Gear plate of a small servo, clamped inside the top case's skirt (34 x 13 mm inside, its corners filled over 2.8 mm). Datum: centre of its underside; axes lie on y = 0.

- x = 8.7: motor face at z = 0, nose 4.2 x 0.5 mm, M1.6 holes at y = ±4.5; its pinion, 2.9 mm across, reaches z = 2.3. Above stands a fixed 1.5 mm pin (12 N at its foot). The gear on it rests at z = 5.3; its hub is hollow, 5.4 mm wide up to z = 3.65, then 4.2.
- x = 2.1: knurled bush, 3.04 mm, flange 3.8; an 11.4 mm wheel at z = 1.4 to 2.1 meshes with the motor, and must slide in sideways.
- x = -6.5: bearing 4 x 7 x 2 from z = -0.8. A shaft lug under the 12.4 mm output wheel, 2 mm wide, radius 5.15, z = 1.55 to 4.1, must stop at ±90° under 0.65 N m.
- Below it: 9 mm sensor, screwed at (-11.4, 4.1) and (-1.6, -4.1), ears' upper face at z = -4.9, top at z = -1.7, with a 5.9 mm collar up to z = -1.1.
- Top case locates at (15.6, 2.4) and (-15.6, -2.4). Up to z = 0.65 its skirt is 35.1 x 14.1 mm inside: the plate's edge is the inner wall of the case seal's 0.7 mm groove.
- Under the plate lies the middle case. Tabs locate the plate in its two end openings, 7 mm wide up to x = 16.8 and 6 mm wide up to x = -16.8, corners 2.2 mm.
- 20,000 yearly.

One piece should set all the lower gear centres, so the deck is moulded in PA6-GF30 with its seats held to 0.05 mm. The core pins need correcting after trial shots.

The plate is 1.2 mm thick. Over the motor pinion stands a bridge, 5 mm across with a slimmer neck, which fits inside the hollow hub. It is open on the side where the wheel meets the pinion, and cut back so that the wheel can slide in. The upper pin is moulded in over 1.95 mm: 12 N / (1.5 x 1.95) = 4 MPa.

The motor's nose enters a 4.24 mm register, which sets the first mesh. The bearing sits in a 6.95 mm seat, which runs 0.8 mm into a boss below the plate.

Two rails stop the shaft's lug on its flat sides. They touch over about 1.6 x 2.15 mm at a mean radius of 4.3 mm, so full torque gives about 45 MPa. Two 1.6 mm pegs locate the top case. Long bosses take the sensor's screws.

The part in CadQuery (millimetres):

```python
"""Deck. Heights are measured from the servo's base: the plate's underside, the brief's datum, is at z = 14.8."""

from math import cos, radians, sin
import cadquery as cq

LENGTH = 36
WIDTH = 15
MIDDLE_TOP = 14.8
LEAD_IN = 0.3
TAB_PLAY, TAB_T, TAB_H, TAB_REACH, TAB_LEAD_IN = 0.1, 0.85, 1.2, 2.5, 0.2  # tabs that locate the deck in the middle case
SCREW_INSET = 1.9
SCREW_X, SCREW_Y = LENGTH / 2 - SCREW_INSET, WIDTH / 2 - SCREW_INSET
SCREW_D = 1.6
SCREW_HOLE_D = 1.8
SCREW_PILOT_D = 0.8 * SCREW_D
SEAL_LAND = 0.45
GROOVE_W = 0.7
GROOVE_INSET = SEAL_LAND + GROOVE_W
MOTOR_SHIFT = 0.5
MOTOR_PINION_TEETH, WHEEL_A_TEETH, WHEEL_A_MODULE = 7, 37, 0.3
PINION_C_TEETH, OUTPUT_WHEEL_TEETH, PINION_C_MODULE = 13, 30, 0.4
WHEEL_A_TIP_D = WHEEL_A_MODULE * (WHEEL_A_TEETH + 2 - 2 * MOTOR_SHIFT)
OUTPUT_X = -6.5
CENTRE_X = OUTPUT_X + PINION_C_MODULE * (PINION_C_TEETH + OUTPUT_WHEEL_TEETH) / 2
MOTOR_X = CENTRE_X + WHEEL_A_MODULE * (WHEEL_A_TEETH + MOTOR_PINION_TEETH) / 2
PINION_A_Z = (16.1, 18.85)
PINION_B_Z = (20.1, 26.15)
PRESS_IN_PLASTIC = 0.05
GEAR_CHAMFER = 0.1
PIN_D = 1.5
OUTER_PIN_L = 9.5
OUTER_PIN_Z = 18.15
BUSH_D = 3
DECK_BUSH_FLANGE_D, DECK_BUSH_FLANGE_H = 3.8, 0.25
LOWER_BEARING_D, LOWER_BEARING_Z = 7, 14
LOWER_SEAT_D = LOWER_BEARING_D - PRESS_IN_PLASTIC
STOP_W = 2
STOP_R = 5.15
DECK_TOP = 16
PEG_X = 15.6
PEG_Y = 2.4
PEG_D = 1.6
PEG_H = 2.4
SPRUE_AT, SPRUE_D = (-14.8, 1.4), 1.6  # a stub that keeps the gate's scar off the fitted edges
BRIDGE_D, BRIDGE_BORE, BRIDGE_ROOF, BRIDGE_STEP, BRIDGE_NECK_D = 5, 3.3, 17.35, 18.1, 3.6
TIP_ROOM = 0.25
GEAR_A_SLIDE = 1.05  # gear A is slid this far under the bridge
RAIL_FROM, RAIL_TO, RAIL_INNER, RAIL_TOP, RACE_PLAY = -11, -1.2, 3.2, 18.5, 0.15
BEARING_FLOOR_T, BEARING_FLOOR_D, SEAT_MOUTH = 0.8, 6, 0.15
SENSOR_BOSS_D, SENSOR_WEB_L, SENSOR_WEB_W = 3.4, 1, 2
DECK_DRAFT = 0.1  # on the radius of posts
MIDDLE_WALL = 1.2
POCKET_R = 2.2
NOSE_W = 6
END_SLOT_W = 7
MOTOR_NOSE_D = 4.2
MOTOR_NOSE_H = 0.5
NOSE_PLAY = 0.04
MOTOR_SCREW_Y = 4.5
MOTOR_SCREW_RECESS_W, MOTOR_SCREW_RECESS_H = 3.4, 0.4
POT_D, POT_H, POT_TOP, POT_EAR_T, POT_EAR_R, POT_EAR_ANGLE = 9, 4, 13.1, 0.8, 6.35, 140
POT_PILOT_DEPTH = 5.45
POT_SCREW_SPOTS = [(OUTPUT_X + i * POT_EAR_R * cos(radians(POT_EAR_ANGLE)), i * POT_EAR_R * sin(radians(POT_EAR_ANGLE))) for i in (-1, 1)]
PEG_SPOTS = [(i * PEG_X, i * PEG_Y) for i in (1, -1)]
MOTOR_SCREW_SPOTS = [(MOTOR_X, j * MOTOR_SCREW_Y) for j in (-1, 1)]
POT_BOTTOM = POT_TOP - POT_H


def level(z):
    return cq.Workplane("XY", origin=(0, 0, z))


def cylinder(x, z, radius, height):
    return level(z).center(x, 0).circle(radius).extrude(height)


def cone(x, y, z, bottom_r, top_r, height):
    return cq.Workplane(obj=cq.Solid.makeCone(bottom_r, top_r, height, cq.Vector(x, y, z)))


def joint_plate(z, inset, height):
    """A plate whose edge is so far inside the rim of the case, and passes as far inside the four screw holes."""
    notch, turn = SCREW_HOLE_D / 2 + inset, SCREW_INSET - inset
    side_end, end_top = SCREW_X - notch - turn, SCREW_Y - notch - turn
    c = cos(radians(45))
    return (
        level(z)
        .lineTo(SCREW_X + turn, 0)
        .lineTo(SCREW_X + turn, end_top)
        .threePointArc((SCREW_X + turn * c, end_top + turn * c), (SCREW_X, end_top + turn))
        .threePointArc((SCREW_X - notch * c, SCREW_Y - notch * c), (SCREW_X - notch, SCREW_Y))
        .threePointArc((side_end + turn * c, SCREW_Y + turn * c), (side_end, SCREW_Y + turn))
        .lineTo(0, SCREW_Y + turn)
        .close()
        .extrude(height)
        .mirror("XZ", union=True)
        .mirror("YZ", union=True)
    )


def end_slot(inset):
    """The opening of the middle case beyond the motor."""
    return (
        level(MIDDLE_TOP - TAB_H)
        .center((MOTOR_X + LENGTH / 2 - MIDDLE_WALL) / 2, 0)
        .rect(LENGTH / 2 - MIDDLE_WALL - MOTOR_X - 2 * inset, END_SLOT_W - 2 * inset)
        .extrude(TAB_H)
        .edges("|Z")
        .fillet(POCKET_R - inset)
    )


def end_nose(inset):
    """The opening of the middle case between the two screws at the lead end."""
    return (
        level(MIDDLE_TOP - TAB_H)
        .center((OUTPUT_X - LENGTH / 2 + MIDDLE_WALL) / 2, 0)
        .rect(LENGTH / 2 - MIDDLE_WALL + OUTPUT_X - 2 * inset, NOSE_W - 2 * inset)
        .extrude(TAB_H)
        .edges("|Z")
        .fillet(POCKET_R - inset)
    )


def end_tab(opening):
    """A curved tab that locates in an end of the middle case."""
    middle = level(MIDDLE_TOP - TAB_H).rect(LENGTH - 2 * (MIDDLE_WALL + TAB_REACH), WIDTH).extrude(TAB_H)
    return opening(TAB_PLAY).cut(opening(TAB_PLAY + TAB_T)).cut(middle)


def deck_window():
    """The steel that forms the room for the motor pinion, and the side where wheel A reaches it."""
    height = BRIDGE_ROOF - MIDDLE_TOP
    return (
        cylinder(MOTOR_X, MIDDLE_TOP, BRIDGE_D / 2 + TIP_ROOM, height)
        .intersect(cylinder(CENTRE_X, MIDDLE_TOP, WHEEL_A_TIP_D / 2 + TIP_ROOM, height))
        .union(cylinder(MOTOR_X, MIDDLE_TOP, BRIDGE_BORE / 2, height))
    )


def make_pin(diameter, length):
    return cq.Workplane("XY").circle(diameter / 2).extrude(length).edges("%CIRCLE").chamfer(diameter / 10)


floor, nose_r = LOWER_BEARING_Z - BEARING_FLOOR_T, (MOTOR_NOSE_D + NOSE_PLAY) / 2
deck = (
    joint_plate(MIDDLE_TOP, GROOVE_INSET, DECK_TOP - MIDDLE_TOP)
    .union(end_tab(end_slot))
    .union(end_tab(end_nose))
    .edges("<Z")
    .chamfer(TAB_LEAD_IN)
)
deck = (
    deck.union(level(DECK_TOP).pushPoints(PEG_SPOTS).circle(PEG_D / 2).extrude(PEG_H))
    .edges(">Z")
    .chamfer(LEAD_IN)
)
deck = deck.union(cone(*SPRUE_AT, DECK_TOP, SPRUE_D / 2 + DECK_DRAFT, SPRUE_D / 2, PINION_B_Z[0] - DECK_TOP))

# Bridge over the motor pinion, which carries the outer pin
bridge = (
    cylinder(MOTOR_X, DECK_TOP, BRIDGE_D / 2, BRIDGE_STEP - DECK_TOP)
    .cut(cylinder(CENTRE_X - GEAR_A_SLIDE, DECK_TOP, WHEEL_A_TIP_D / 2 + RACE_PLAY, BRIDGE_STEP - DECK_TOP))
    .union(cone(MOTOR_X, 0, DECK_TOP, BRIDGE_NECK_D / 2 + DECK_DRAFT, BRIDGE_NECK_D / 2, PINION_B_Z[0] - DECK_TOP))
)
deck = (
    deck.union(bridge)
    .cut(deck_window())
    .cut(make_pin(PIN_D, OUTER_PIN_L).translate((MOTOR_X, 0, OUTER_PIN_Z)))
)

# Register for the motor's nose, and the seats of its two screws
deck = (
    deck.cut(cylinder(MOTOR_X, MIDDLE_TOP, nose_r, MOTOR_NOSE_H + GEAR_CHAMFER))
    .cut(cone(MOTOR_X, 0, MIDDLE_TOP, nose_r + SEAT_MOUTH, nose_r, SEAT_MOUTH))
    .cut(
        level(DECK_TOP)
        .pushPoints([(MOTOR_X, -WIDTH / 2), (MOTOR_X, WIDTH / 2)])
        .slot2D(WIDTH - 2 * MOTOR_SCREW_Y + MOTOR_SCREW_RECESS_W, MOTOR_SCREW_RECESS_W, 90)
        .extrude(-MOTOR_SCREW_RECESS_H)
    )
    .copyWorkplane(level(DECK_TOP))
    .pushPoints(MOTOR_SCREW_SPOTS)
    .hole(SCREW_HOLE_D)
)

# Two rails: the race of the lug under the output wheel ends in them, and the lug meets them with its flat sides
rail_h = RAIL_TOP - DECK_TOP
race = cylinder(OUTPUT_X, DECK_TOP, STOP_R + 2 * RACE_PLAY, rail_h).intersect(
    level(DECK_TOP).center(OUTPUT_X + STOP_W / 2 - LENGTH / 2, 0).rect(LENGTH, WIDTH).extrude(rail_h)
)
wheel_room = WHEEL_A_TIP_D + 2 * RACE_PLAY
rails = (
    level(DECK_TOP)
    .center((RAIL_FROM + RAIL_TO) / 2, 0)
    .rect(RAIL_TO - RAIL_FROM, WIDTH - 2 * GROOVE_INSET)
    .extrude(rail_h)
    .cut(level(DECK_TOP).rect(LENGTH, 2 * RAIL_INNER).extrude(rail_h))
    .cut(race)
    .cut(cylinder(OUTPUT_X, DECK_TOP, LOWER_SEAT_D / 2 + SEAT_MOUTH, rail_h))
    .cut(level(DECK_TOP).center(CENTRE_X, 0).slot2D(2 * GEAR_A_SLIDE + wheel_room, wheel_room).extrude(rail_h))
)
deck = deck.union(rails)

# Seats of the lower bearing and the centre bush
deck = (
    deck.union(cylinder(OUTPUT_X, floor, POT_D / 2, MIDDLE_TOP - floor))
    .copyWorkplane(level(DECK_TOP))
    .pushPoints([(OUTPUT_X, 0)])
    .cboreHole(BEARING_FLOOR_D, LOWER_SEAT_D, DECK_TOP - LOWER_BEARING_Z)
    .cut(cone(OUTPUT_X, 0, DECK_TOP - LEAD_IN, LOWER_SEAT_D / 2, LOWER_SEAT_D / 2 + SEAT_MOUTH, LEAD_IN))
    .copyWorkplane(level(DECK_TOP))
    .pushPoints([(CENTRE_X, 0)])
    .cboreHole(BUSH_D, DECK_BUSH_FLANGE_D + 0.2, DECK_TOP - PINION_A_Z[0] + DECK_BUSH_FLANGE_H)
)

# Bosses for the potentiometer's screws
boss_z = POT_BOTTOM + POT_EAR_T
for x, y in POT_SCREW_SPOTS:
    deck = deck.union(cone(x, y, boss_z, SENSOR_BOSS_D / 2 - DECK_DRAFT, SENSOR_BOSS_D / 2, MIDDLE_TOP - boss_z))
deck = deck.cut(level(boss_z).pushPoints(POT_SCREW_SPOTS).circle(SCREW_PILOT_D / 2).extrude(POT_PILOT_DEPTH))
deck = deck.union(
    level(floor)
    .center(OUTPUT_X, 0)
    .polarArray((POT_D + 0.4) / 2, POT_EAR_ANGLE, 360, 2)
    .rect(SENSOR_WEB_L, SENSOR_WEB_W)
    .extrude(MIDDLE_TOP - floor)
)

result = deck
```
